In a spin coater's bowl the shaft comes up through a raised boss. A still collar round it has to keep flung and dripping resist, PGMEA, acetone and isopropanol away from the shaft's lip seal. Heights in mm above the spindle housing's nose, on which it stands:

- Nose: 44 across, the lip seal flush in its middle, three M3 threads at radius 16.5, the first toward the rear.
- Boss of the bowl: bore 44.5, outside 56, top at 7.5. Two slots, 6.4 wide, cross it left and right, open from nose level up.
- Chuck: turns at up to 12,000 rpm. Its hub is 20 across and hangs down to 2; its underside is at 21.5.

What still gets inside must run out to the bowl and not stand on the seal. The collar comes off from above when the seal is changed. Nothing loads it but its own fixing. Rooms are 0 to 40 °C. 200 a year.

PTFE stands all four liquids, and at 200 a year the collar is turned from it, with slots and screw holes milled.

It works as a roof and a chimney. The roof is a brim 60 mm across, 2 mm wider than the boss on each side, so liquid drips off outside. Its top falls 2 mm toward the rim. The chimney, 25 mm outside, rises to 20 mm and ends 1.5 mm under the chuck. Its 22 mm bore leaves the spinning hub 1 mm a side. Liquid would have to climb 7 mm above the screw seats to get in from above.

If some does, a slot 6.4 mm wide and 4 mm high across the foot lets it out, in line with the boss's slots. The 44 mm spigot fits the boss with 0.25 mm a side.

PTFE creeps under a screw. The three holes are therefore 5.1 mm wide and 13 mm long, for steel sleeves of the same length that carry the M3 screws' load. A steel washer 7 mm across goes under each screw head and holds the collar down; the head alone, 5.5 mm across, would overlap the PTFE by only 0.2 mm a side.

CAD program (build123d, mm):

```python
"""Splash collar."""

from math import cos, radians, sin
from build123d import *

SCUPPER_W = 6.4
SCUPPER_H = 4
NOSE_D = 44
COLLAR_BORE = 22
COLLAR_H = 20
COLLAR_BRIM = (9.5, 11)
COLLAR_BOLT_R = 16.5
COLLAR_SEAT = 13
COLLAR_NECK_D = 25
COLLAR_SEAT_D = 42
COLLAR_BRIM_D = 60
COLLAR_SLEEVE_HOLE = 5.1


def circle_of(radius, count, start=0):
    return [(radius * cos(radians(start + 360 * i / count)), radius * sin(radians(start + 360 * i / count))) for i in range(count)]


COLLAR_SCREWS = circle_of(COLLAR_BOLT_R, 3, 90)
ABOVE, BELOW = (Align.CENTER, Align.CENTER, Align.MIN), (Align.CENTER, Align.CENTER, Align.MAX)


def outline(*corners, plane=Plane.XY):
    """A polygon; a third number rounds that corner."""
    with BuildSketch(plane) as sketch:
        turn = sum(a[0] * b[1] - a[1] * b[0] for a, b in zip(corners, corners[1:] + corners[:1]))
        Polygon(*[c[:2] for c in (corners if turn > 0 else corners[::-1])], align=None)
        for corner in corners:
            if len(corner) == 3:
                fillet(sketch.vertices().sort_by_distance((*corner[:2], 0))[0], corner[2])
    return sketch.sketch


def profile(*corners):
    """Half the section of a turned piece, as radius and height."""
    return outline(*corners, plane=Plane.XZ)


def spots(points, z=0, turn=Location()):
    return [Pos(x, y, z) * turn for x, y in points]


def bore(places, d, depth):
    """Flat-bottomed holes."""
    with Locations(*places):
        Cylinder(d / 2, depth, align=BELOW, mode=Mode.SUBTRACT)


inner, neck, seat, brim = [d / 2 for d in (COLLAR_BORE, COLLAR_NECK_D, COLLAR_SEAT_D, COLLAR_BRIM_D)]
spigot, (under, over) = NOSE_D / 2, COLLAR_BRIM
with BuildPart() as collar:
    revolve(profile((inner, 0), (spigot - 0.5, 0), (spigot, 1), (spigot, under), (brim, under), (brim, over), (seat, COLLAR_SEAT), (neck, COLLAR_SEAT),
                    (neck, COLLAR_H), (inner, COLLAR_H)), Axis.Z)
    Box(COLLAR_BRIM_D, SCUPPER_W, SCUPPER_H, align=ABOVE, mode=Mode.SUBTRACT)
    bore(spots(COLLAR_SCREWS, COLLAR_SEAT), COLLAR_SLEEVE_HOLE, COLLAR_SEAT)

result = collar.part
```
